- Hangs on the inner side of a gripper's beam, and holds one end of the fork cylinder's mount and one hold-down cylinder. Left and right should be the same piece: 600 a year.
- Datum: the centre of the beam's side slot for height, the gripper's turning axis for length (minus is toward the carton). The beam's top is at +15.
- Fork cylinder's mount: 10 mm thick, centred at −117, with M5 threads at heights −74 and −48.
- Hold-down cylinder: a body from −240 to −172, with M5 threads at −206, at heights −69 and −29.
- The hold-down's moving head rises to −100.
- Loads: 240 N lengthwise at height −62 from the fork; 95 N upward from the hold-down.
- Dry, dusty; rides on the arm, so weight counts.

All its neighbours bolt flat against it, so a flat plate is enough: 6061-T6, 8 mm thick, 146 × 97 mm, laser-cut. It ends 3 mm under the beam's top, and at height −85, which leaves the rising hold-down head 15 mm.

Two M6 screws hold it in the beam's slot. I set them 96 mm apart, because the fork pulls 62 mm below them: 14.9 Nm, or about 155 N on each screw. Four 5.5 mm holes take the M5 screws of mount and cylinder.

The screw holes are drilled after cutting, for position. They go straight through with no countersinks, so either face can lie on the beam, and the plate serves left and right. There is also a 34 mm opening near the mount. Tumbling takes the edges off.

The part in build123d (millimetres):

```python
"""Side plate.

x is the length from the gripper's turning axis, and z runs through the thickness.
y is the height, but the centre of the beam's side slot lies at y = -220, not at 0.
"""

import math
from collections import namedtuple
from build123d import *

J4_X = 175
STOCK = 3  # left on cast faces for machining
DRAFT = 1
LEAD_IN, CUTTER_R, REAM_STOCK = 0.8, 10, 0.15
CHAMFER_TIP = 2
PITCH = {3: 0.5, 4: 0.7, 5: 0.8, 6: 1, 8: 1.25, 10: 1.5, 12: 1.75, 16: 2, 20: 2.5}
CLEAR = {3: 3.4, 4: 4.5, 5: 5.5, 6: 6.6, 8: 9, 10: 11, 12: 13.5, 16: 17.5}
CORE = {3: 2.5, 4: 3.3, 5: 4.2, 6: 5, 8: 6.8, 10: 8.5, 12: 10.2, 16: 14, 20: 17.5}
WAYS = {"+X": (1, 0, 0), "-X": (-1, 0, 0), "+Y": (0, 1, 0), "-Y": (0, -1, 0), "+Z": (0, 0, 1), "-Z": (0, 0, -1)}
BACK_STOP = 37  # "+XZ" lies this many degrees from +X toward +Z; this plate doesn't use it
WAYS |= {sign + "XZ": tuple(Vector(s, 0, 0).rotate(Axis.Y, -BACK_STOP)) for sign, s in (("+", 1), ("-", -1))}
RIM_ANGLE = 59  # "+ZX" lies this many degrees from +X toward +Z; not used here either
WAYS |= {sign + "ZX": tuple(Vector(s, 0, 0).rotate(Axis.Y, -RIM_ANGLE)) for sign, s in (("+", 1), ("-", -1))}
ELBOW_SLANT = 33  # "+XXZ" lies this many degrees from +X toward +Z; not used here either
WAYS |= {sign + "XXZ": tuple(Vector(s, 0, 0).rotate(Axis.Y, -ELBOW_SLANT)) for sign, s in (("+", 1), ("-", -1))}


def at(point, way="+Z"):
    """A place whose z points along way."""
    return Plane(point, x_dir=(0, 1, 0) if "X" in way else (1, 0, 0), z_dir=WAYS[way]).location


def along(point, way, t):
    return tuple(Vector(point) + Vector(WAYS[way]) * t)


def polar(r, angle):
    return r * math.cos(math.radians(angle)), r * math.sin(math.radians(angle))


def evenly(count, first=0):
    return [first + 360 * k / count for k in range(count)]


def ring(centre, way, d, angles):
    """Points on a bolt circle."""
    return [tuple((at(centre, way) * Pos(*polar(d / 2, a))).position) for a in angles]


class Hub(tuple):
    """A circle (x, y, r) that an outline wraps round."""


def outline(nodes):
    """A face, counter-clockwise through corners (x, y), rounded corners (x, y, r) and hubs."""
    centres = [Vector(n[0], n[1]) for n in nodes]
    wraps = [n[2] if isinstance(n, Hub) else 0 for n in nodes]
    sides = []
    for k, a in enumerate(centres):
        b, ra, rb = centres[(k + 1) % len(nodes)], wraps[k], wraps[(k + 1) % len(nodes)]
        way = (b - a).normalized().rotate(Axis.Z, math.degrees(math.asin((ra - rb) / (b - a).length)))
        out = Vector(way.Y, -way.X)
        sides.append([a + out * ra, b + out * rb, way])
    for k, n in enumerate(nodes):
        if len(n) > 2 and not wraps[k]:
            back = n[2] * math.tan(math.radians(sides[k - 1][2].get_angle(sides[k][2])) / 2)
            sides[k - 1][1] -= sides[k - 1][2] * back
            sides[k][0] += sides[k][2] * back
    edges = []
    for k, (start, end, _) in enumerate(sides):
        if len(nodes[k]) > 2:
            edges.append(Edge.make_tangent_arc(sides[k - 1][1], sides[k - 1][2], start))
        edges.append(Edge.make_line(start, end))
    return Face(Wire(edges))


def oblong(x0, y0, x1, y1, r=0):
    return outline([(x, y, r) if r else (x, y) for x, y in ((x0, y0), (x1, y0), (x1, y1), (x0, y1))])


def laid(face, axis, level):
    """An outline laid across an axis: it reads (y, z) across X, (x, z) across Y and (x, y) across Z."""
    return {"X": Plane.YZ.offset(level), "Y": Plane.XZ.offset(-level), "Z": Plane.XY.offset(level)}[axis].location * face


def slab(face, axis, low, high, parting=None, edge=0):
    """An outline extruded from low to high; with a parting it has draft from there, and edge rounds its free ends."""
    along = Vector(WAYS["+" + axis])
    with BuildPart() as part:
        if parting is None:
            extrude(laid(face, axis, low), high - low, along)
        for end in (low, high) if parting is not None else ():
            if end != parting:
                start = laid(face, axis, parting)
                start = start if start.normal_at().dot(along) * (end - parting) > 0 else -start
                extrude(start, abs(end - parting), taper=DRAFT)
        if edge:
            ends = [end for end in (low, high) if end != parting]
            fillet([e for e in part.edges() if any(abs(e.position_at(0.3).dot(along) - end) < 1e-4 for end in ends)], edge)
    return part.part


def turned(profile, place=Location()):
    """A body of revolution about z from its section (r, z)."""
    with BuildPart() as part:
        revolve(laid(outline(profile), "Y", 0), Axis.Z)
    return place * part.part


Cut = namedtuple("Cut", "kind way spots d depth cored above edges turn", defaults=(0, 0, (), 0))


def seat(way, spots, d, depth, cored=0):
    """An H7 bore with a lead-in."""
    return Cut("seat", way, spots, d, depth, cored)


def drilled(way, spots, d, depth, above=0):
    return Cut("drill", way, spots, d, depth, 0, above)


def reamed(way, spots, d, depth):
    return Cut("ream", way, spots, d, depth)


def tapped(way, spots, d, depth, above=0):
    return Cut("tap", way, spots, d, depth, 0, above)


def sunk(way, spots, d, depth):
    """A clearance hole for an ISO 10642 countersunk screw."""
    return Cut("sink", way, spots, d, depth)


def pointed(d, depth):
    """The end of a drilled hole, from the axis outward."""
    return [(0, -depth - d / 2 * math.tan(math.radians(20))), (d / 2, -depth)]


def cutters(c):
    """What a machined feature takes away."""
    r, top = c.d / 2, c.above + 0.01
    if c.kind == "flat":
        place = at(c.spots[0], c.way) * Rot(0, 0, c.turn)
        x, y, _ = (place.inverse() * Pos(c.spots[1])).position
        return [place * slab(oblong(min(x, 0), min(y, 0), max(x, 0), max(y, 0), CUTTER_R), "Z", 0, top + 1)]
    if c.kind == "slot":
        place = at(c.spots[0], c.way)
        x, y, _ = (place.inverse() * Pos(c.spots[1])).position
        slot = outline([Hub((0, 0, r)), Hub((x, y, r))])
        return [place * slab(slot, "Z", -c.depth, -LEAD_IN).fuse(Solid.extrude_taper(laid(slot, "Z", -LEAD_IN), (0, 0, 2 * LEAD_IN), -45))]
    if c.kind == "edge":
        vee = outline([(-c.depth - 1, 1), (CHAMFER_TIP - c.depth, -CHAMFER_TIP), (2 * CHAMFER_TIP - c.depth + 1, 1)])
        sections = [Plane(e @ 0, x_dir=(e % 0).cross(Vector(WAYS[c.way])), z_dir=-(e % 0)).location * vee for e in c.edges]
        return [
            Solid.extrude(s, e @ 1 - e @ 0) if e.geom_type == GeomType.LINE else Solid.revolve(s, round(math.degrees(e.length / e.radius), 9), Axis(e.arc_center, WAYS[c.way]))
            for s, e in zip(sections, c.edges)
        ]
    if c.kind == "face":
        section = [(0, 0), (r, 0), (r, top + 1), (0, top + 1)]
    elif c.kind == "pocket":
        section = [(0, -c.depth), (r, -c.depth), (r, top), (0, top)]
    elif c.kind == "seat":
        section = [(0, -c.depth), (r, -c.depth), (r, -LEAD_IN), (r + LEAD_IN, 0), (0, 0)]
    elif c.kind == "mouth":
        section = [(0, -c.depth), (r, -c.depth), (r + c.depth + CHAMFER_TIP, CHAMFER_TIP), (0, CHAMFER_TIP)]
    elif c.kind == "journal":
        section = [(r, -c.depth), (c.cored / 2 + 2, -c.depth), (c.cored / 2 + 2, 1), (r - LEAD_IN, 1), (r - LEAD_IN, 0), (r, -LEAD_IN)]
    elif c.kind == "drill":
        section = [*pointed(c.d, c.depth), (r, top), (0, top)]
    elif c.kind == "ream":
        section = [*pointed(c.d - REAM_STOCK, c.depth), (r, -c.depth), (r, -LEAD_IN), (r + LEAD_IN, 0), (r + LEAD_IN, 1), (0, 1)]
    elif c.kind == "tap":
        section = [*pointed(CORE[c.d], c.depth + 3 * PITCH[c.d]), (CORE[c.d] / 2, -c.depth), (r, -c.depth), (r, top), (0, top)]
    else:
        rim, bore = 1.12 * c.d + 0.1, CLEAR[c.d] / 2
        section = [*pointed(2 * bore, c.depth), (bore, bore - rim), (rim, 0), (0, 0)]
    tool = turned(section)
    return [at(spot, c.way) * tool for spot in c.spots]


def machine(cuts):
    """Cuts the features into the part that is being built."""
    for c in cuts:
        add(cutters(c), mode=Mode.SUBTRACT)


Motor = namedtuple("Motor", "flange thick body length cap cap_length spigot circle screw shaft reach key")
WRIST_MOTOR = Motor(80, 9, 80, 160, 78, 38, 70, 90, 6, 19, 35, 6)
Reducer = namedtuple("Reducer", "d flange spigot rear nose face circle screw count out_circle out_screw out_angles dowel_angle sleeve seal motor_at motor ports face_ring")
WRIST_REDUCER = Reducer(160, 16, 118, 34, 22, 32, 142, 6, 12, 44, 8, evenly(6), 30, 30, 42, 62, WRIST_MOTOR, (0, 16, [0]), 22)


def plate(face, thick, holes=(), cuts=()):
    """A flat piece on z = 0, with cut holes (x, y, d) and drilled features."""
    with BuildPart() as part:
        with BuildSketch():
            add(face)
            for x, y, d in holes:
                with Locations((x, y)):
                    Circle(d / 2, mode=Mode.SUBTRACT)
        extrude(amount=thick)
        machine(cuts)
    return part.part


J4_SEAT = (J4_X, 0, -136)
TOOL_FLANGE_H = 37
TOOL_CIRCLE = 100
TOOL_RECESS = 63
ADAPTER_T = 12
PROFILE = 30
BEAM_TOP = J4_SEAT[2] - WRIST_REDUCER.face - TOOL_FLANGE_H
BEAM_BOTTOM = BEAM_TOP - PROFILE
BEAM_Y = 110
BAR_X = 100
LONG_BRACKET = 60
BRACKET_T = 4
PLATE_T, SIDE_X, SIDE_BOTTOM = 8, (-258, -112), -305
SIDE_IN = BEAM_Y - PROFILE / 2 - PLATE_T
CYLINDER_Z = -282
CYLINDER_FACE = -122
CYLINDER_PITCH = 32.5
STRIPPER_T = 6
STRIPPER_BOTTOM = -540
CARRIAGE_X = (-39, 12)
CARRIAGE_H = 28
CARRIAGE_HOLES = [(0, s * 16, -CARRIAGE_H) for s in (-1, 1)]
CARRIAGE_TOP = BEAM_BOTTOM - CARRIAGE_H
FORK_TOP, FORK_X, FORK_T, FORK_BOTTOM, FORK_HALF, GUSSET_Y = CARRIAGE_TOP - PLATE_T, -58, 12, -470, 120, 80
FORK_BACK, HANGERS, GUSSET_HANGER = FORK_X + FORK_T, (-62, -30, 30, 62), 11
TINES, TINE_T, TINE_TOP, TINE_TIP, TINE_SCREWS, GUSSET_SCREWS = (-108, 0, 108), 12, -608, -310, (-342, -452), (-340, -440)
TINE_BACK, TIE_Z, TIE_T = FORK_BACK + 22, -578, 6
PRESS_X = -206
PRESS_Y = SIDE_IN - 15
PRESS_T = 4
PRESS_SCREWS = [(PRESS_X + s, SIDE_BOTTOM + z) for s, z in ((0, 16), (0, 56))]
PRESS_FACE = oblong(PRESS_X - 104, -110, PRESS_X + 100, 110, 8)
PRESS_HOLES = [(PRESS_X + x, s * PRESS_Y) for s in (-1, 1) for x in (-30, 30)]
SIDE_SCREWS, CROSS_SCREWS = (-246, -150), (CYLINDER_Z - 12, CYLINDER_Z + 14)
ADAPTER_SCREWS = [(sx * BAR_X, sy * 55) for sx in (-1, 1) for sy in (-1, 1)]
VALVE_SCREWS = [(-294, s) for s in (-45, 45)]
VALVE_PLATE_SCREWS = [(x, s * BEAM_Y) for x in (-238, -205) for s in (-1, 1)]
PLATES = {
    "Adapter plate": (
        oblong(-BAR_X - 15, -78, BAR_X + 15, 78, 8), ADAPTER_T, [(0, 0, TOOL_RECESS - 2 * STOCK)],
        [
            seat("+Z", [(0, 0, ADAPTER_T)], TOOL_RECESS, ADAPTER_T + 0.5, TOOL_RECESS - 2 * STOCK),
            drilled("+Z", ring((0, 0, ADAPTER_T), "+Z", TOOL_CIRCLE, evenly(6, 30)), CLEAR[8], ADAPTER_T + 1),
            drilled("+Z", [(*p, ADAPTER_T) for p in ADAPTER_SCREWS], CLEAR[6], ADAPTER_T + 1),
            reamed("+Z", [(TOOL_CIRCLE / 2, 0, ADAPTER_T)], 8, ADAPTER_T + 1),
        ],
    ),
    "Side plate": (
        oblong(SIDE_X[0], SIDE_BOTTOM, SIDE_X[1], BEAM_TOP - 3, 2), PLATE_T, [(-146, -274, 34)],
        [
            drilled("+Z", [(x, BEAM_TOP - PROFILE / 2, PLATE_T) for x in SIDE_SCREWS], CLEAR[6], PLATE_T + 1),
            drilled("+Z", [(*p, PLATE_T) for p in PRESS_SCREWS + [(CYLINDER_FACE + 5, z) for z in CROSS_SCREWS]], CLEAR[5], PLATE_T + 1),
        ],
    ),
    "Cylinder plate": (
        oblong(-SIDE_IN, SIDE_BOTTOM - 2, SIDE_IN, CYLINDER_Z + 28), 10, [(0, CYLINDER_Z, 30.4)],
        [
            drilled("+Z", ring((0, CYLINDER_Z, 10), "+Z", CYLINDER_PITCH * math.sqrt(2), evenly(4, 45)), CLEAR[6], 11),
            *[tapped(way, [along((0, z, 5), way, SIDE_IN) for z in CROSS_SCREWS], 5, 12) for way in ("+X", "-X")],
        ],
    ),
    "Stripper plate": (
        oblong(-138, STRIPPER_BOTTOM, 138, BEAM_BOTTOM, 4), STRIPPER_T,
        [(0, CYLINDER_Z + 2, 34)] + [(y, z, 40) for z in (-330, -430) for y in (-95, 0, 95)] + [(y, z, 40) for z in (-380, -480) for y in (-48, 48)],
        [tapped("+Z", [(s * BEAM_Y, BEAM_BOTTOM - LONG_BRACKET / 2, STRIPPER_T) for s in (-1, 1)], 6, STRIPPER_T + 2)],
    ),
    "Carriage plate": (
        oblong(FORK_X, -133, 26, 133, 3), PLATE_T, [(-24, 0, 40)],
        [
            drilled("+Z", [(x, s * BEAM_Y + b, PLATE_T) for s in (-1, 1) for x in CARRIAGE_X for _, b, _ in CARRIAGE_HOLES], CLEAR[5], PLATE_T + 1),
            drilled("+Z", [(FORK_X + FORK_T / 2, y, PLATE_T) for y in HANGERS] + [(GUSSET_HANGER, s * GUSSET_Y, PLATE_T) for s in (-1, 1)], CLEAR[6], PLATE_T + 1),
        ],
    ),
    "Fork plate": (
        oblong(-FORK_HALF, FORK_BOTTOM, FORK_HALF, FORK_TOP), FORK_T, [(0, CYLINDER_Z, 11)] + [(y, z, 44) for y in (-40, 40) for z in (-345, -420)],
        [
            drilled("+Z", [(y, z, FORK_T) for y in TINES for z in TINE_SCREWS] + [(s * GUSSET_Y, z, FORK_T) for s in (-1, 1) for z in GUSSET_SCREWS], CLEAR[6], FORK_T + 1),
            tapped("+Y", [(y, FORK_TOP, FORK_T / 2) for y in HANGERS], 6, 19),
        ],
    ),
    "Fork gusset": (
        outline([(FORK_BACK, -490), (FORK_BACK + 12, -490, 4), (22, FORK_TOP - 16, 4), (22, FORK_TOP), (FORK_BACK, FORK_TOP)]), FORK_T, [(-18, -304, 36), (-24, -378, 22)],
        [tapped("-X", [(FORK_BACK, z, FORK_T / 2) for z in GUSSET_SCREWS], 6, 15), tapped("+Y", [(GUSSET_HANGER, FORK_TOP, FORK_T / 2)], 6, 19)],
    ),
    "Tine": (
        outline([(TINE_TIP, TINE_TOP - 12), (TINE_BACK, TINE_TOP - 19, 5), (TINE_BACK, -322, 3), (FORK_BACK, -322), (FORK_BACK, TINE_TOP, 6), (TINE_TIP + 20, TINE_TOP), (TINE_TIP, TINE_TOP - 6)]), TINE_T, [],
        [tapped("-X", [(FORK_BACK, z, TINE_T / 2) for z in TINE_SCREWS], 6, 15), tapped("+X", [(TINE_BACK, TIE_Z, TINE_T / 2)], 6, 12)],
    ),
    "Tine bar": (oblong(-FORK_HALF, TIE_Z - 10, FORK_HALF, TIE_Z + 10, 3), TIE_T, [(y, TIE_Z, CLEAR[6]) for y in TINES], []),
    "Hold-down plate": (PRESS_FACE, PRESS_T, [], [sunk("-Z", [(*p, 0) for p in PRESS_HOLES], 5, PRESS_T + 1)]),
    "Valve plate": (
        outline([(-335, -60, 6), (-262, -60, 6), (-252, -124, 4), (-190, -124, 4), (-190, 124, 4), (-252, 124, 4), (-262, 60, 6), (-335, 60, 6)]), BRACKET_T, [(*p, CLEAR[6]) for p in VALVE_PLATE_SCREWS],
        [tapped("+Z", [(*p, BRACKET_T) for p in VALVE_SCREWS], 4, BRACKET_T + 2)],
    ),
}

result = plate(*PLATES['Side plate'])
```
